The electronics of a robot joint lie behind this cover. Measured along the joint's axis, with x toward the next link, the housing is 180 mm across and ends on a plane that slopes 20° up toward x and crosses the axis at z = 161. Six M4 threads stand on a 166 circle from 30°, each in a level spot face 8.3 mm across and 2 mm below that plane. A 2 mm foam gasket between the two must end up 1.3 mm thick. It runs outside the screws, and under each screw's head goes a nylon sealing washer, 7 mm across and 0.5 mm thick. Inside, a live 48 V board 116 mm across lies at z = 175, and a cable bridge reaches z = 197 between x = -20 and 60, within 60 mm of the axis. People lean on the part and bump into it, and it is washed down to IP65. The yearly need is 1200.

Over a live board I want a cover that insulates and doesn't feed a fire, so it is PC-ABS of class V0 at 1.5 mm. At 1200 a year it is injection moulded, with a 3 mm wall and 1.5° of draft on the skirt. The wall is even except at the bead, where it is 5 mm, and outside four of the screw wells: below the rounded edge it thins to 2.2 mm at the middle two and to 1.5 mm at the two deepest.

The crown is slightly domed, slopes 7° and stands at z = 207 on the axis, which clears the bridge. Its edge is rounded to 12 mm for whoever bumps into it. A bead 2 mm proud and nearly 9 mm high stiffens the rim between the screws.

Each screw goes down a deep well in a pillar that ends in a foot 7.8 mm across. The feet stand on the housing's spot faces, so the screws clamp plastic against metal and the gasket is squeezed to 1.3 mm, as long as nobody crushes the feet. At 3 N m, usual for an M4 in steel, a screw pulls with some 3750 N and puts 118 N/mm² on a foot's 32 mm², and PC-ABS yields at about 55. So each screw gets only 0.5 N m more than it takes to run in: some 625 N, which is 20 N/mm² on the foot and 30 under the head. The washer under the head keeps water from following the screw inside. The pillars blend into skirt and crown with 1.5 mm, half the wall, against cracks at their roots.

CAD program (CadQuery, mm):

```python
"""Shoulder cap."""

import math
import cadquery as cq

CLEARANCE = {2.5: 2.9, 3: 3.4, 4: 4.5, 5: 5.5, 6: 6.6, 12: 13.5}
HEAD = {2.5: 4.5, 3: 5.5, 4: 7, 5: 8.5, 6: 10, 12: 18}
COUNTERBORE = {2.5: 5, 3: 6, 4: 8, 5: 10, 6: 11}
MOULD_DRAFT = 1.5
SEAM_SLOPE = 20  # between housing and cap
RIM_STRETCH = 1 / math.cos(math.radians(SEAM_SLOPE))
CROWN_SLOPE = 7
GASKET = 1.3

# The origin is the housing's output end; z runs to the cap, x along the branch.
d = 180  # barrel
rim_z = 161  # where the cap's seam crosses the axis
crown_z = 207
crown_edge = 12
bead = (2, 10)  # round the cap's rim: standing out, high
cap_wall = 3
cap_screws = (4, 166, 6)  # thread, circle, count


def tan(angle):
    return math.tan(math.radians(angle))


def polar(r, angle):
    return (r * math.cos(math.radians(angle)), r * math.sin(math.radians(angle)))


def angles(count, start=0):
    return [start + k * 360 / count for k in range(count)]


def bolt_circle(d, count, start=0):
    return [polar(d / 2, a) for a in angles(count, start)]


def rim_plane(lift=0):
    return cq.Plane(origin=(0, 0, rim_z + lift), xDir=(1, 0, tan(SEAM_SLOPE)), normal=(-tan(SEAM_SLOPE), 0, 1))


def rim_loft(*rings):
    """Straight walls through rings parallel to the rim. A ring is (lift, radius seen along the axis)."""
    wires = [cq.Workplane(rim_plane(lift)).ellipse(r * RIM_STRETCH, r).val() for lift, r in rings]
    return cq.Workplane(obj=cq.Solid.makeLoft(wires, True))


def cap_seats():
    """The level spot faces, just under the sloping rim, on which the cap's feet stand."""
    _, circle, count = cap_screws
    return [(x, y, round(rim_z + x * tan(SEAM_SLOPE) - 2, 1)) for x, y in bolt_circle(circle, count, 180 / count)]


def section(*corners):
    """Half section of a round piece. A corner is (diameter, z)."""
    return cq.Workplane("XZ").polyline([(across / 2, z) for across, z in corners]).close()


def cap_grip():
    """From a cap screw's seat down to the housing's boss."""
    return cap_screws[0] + 2


def cap_dome(inset):
    """The cap's drafted skirt under its sloping, slightly domed crown."""
    crown_r = 8 * d
    crown = (
        cq.Workplane("XY")
        .sphere(crown_r - inset)
        .rotate((0, 0, 0), (1, 0, 0), 90)
        .translate((0, 0, -crown_r))
        .rotate((0, 0, 0), (0, 1, 0), -CROWN_SLOPE)
        .translate((0, 0, crown_z))
    )
    return (
        rim_loft(*[(lift, d / 2 - inset - lift * tan(MOULD_DRAFT)) for lift in (-5, 0.6 * d)])
        .intersect(crown)
        .faces("%SPHERE")
        .edges()
        .fillet(crown_edge - inset)
    )


def cap_skin():
    out, high = bead
    rings = ((0, out), (0.5 * high, out - 0.1), (0.8 * high, 0.65 * out), (high, 0.1))  # the bead
    above_gasket = cq.Workplane(rim_plane()).workplane(offset=GASKET).rect(3 * d, 3 * d).extrude(2 * d)
    return rim_loft(*[(lift, d / 2 + r) for lift, r in rings]).union(cap_dome(0)).intersect(above_gasket)


def cap_hollow():
    """The room under the cap, between the pillars round its screws, which blend into skirt and crown with half the wall"""
    width = COUNTERBORE[cap_screws[0]] + 3
    pillar = cq.Workplane("XY").center(5, 0).slot2D(10 + width, width).extrude(100, taper=-0.6)

    half = cq.Workplane("XZ").rect(3 * d, 6 * d).extrude(2 * d)
    hollow = cap_dome(cap_wall).intersect(half)
    for x, y, z in cap_seats():
        place = cq.Location(cq.Plane(origin=(x, y, z - 8), xDir=(x, y, 0), normal=(0, 0, 1)))
        hollow = hollow.cut(cq.Workplane(obj=pillar.val().moved(place)))

    # the pillars' walls, without the rim's face and the face at the middle
    walls = hollow.faces("%PLANE or %CONE").filter(
        lambda f: f.geomType() == "CONE" or (abs(f.normalAt().z) < 0.1 and f.Center().y < -1)
    )
    dome_edges = hollow.faces("not (%PLANE or %CONE)").edges().vals()
    roots = [e for e in walls.edges().vals() if any(e.isSame(other) for other in dome_edges)]
    return hollow.newObject(roots).fillet(cap_wall / 2).mirror("XZ", union=True)


def cap_foot():
    across = COUNTERBORE[cap_screws[0]]
    return section((0, 0), (across - 0.2, 0), (across, 5), (0, 5)).revolve(360, (0, 0), (0, 1))


def cap_well():
    m, seat = cap_screws[0], cap_grip()
    return section(
        (0, 0),
        (CLEARANCE[m], 0),
        (CLEARANCE[m] + 0.2, seat),
        (HEAD[m] + 0.4, seat),
        (HEAD[m] + 0.4 + 200 * tan(0.55), seat + 100),
        (0, seat + 100),
    ).revolve(360, (0, 0), (0, 1))


cap = cap_skin().cut(cap_hollow())
foot, well = cap_foot(), cap_well()
for spot in cap_seats():
    cap = cap.union(foot.translate(spot)).cut(well.translate(spot))

result = cap
```
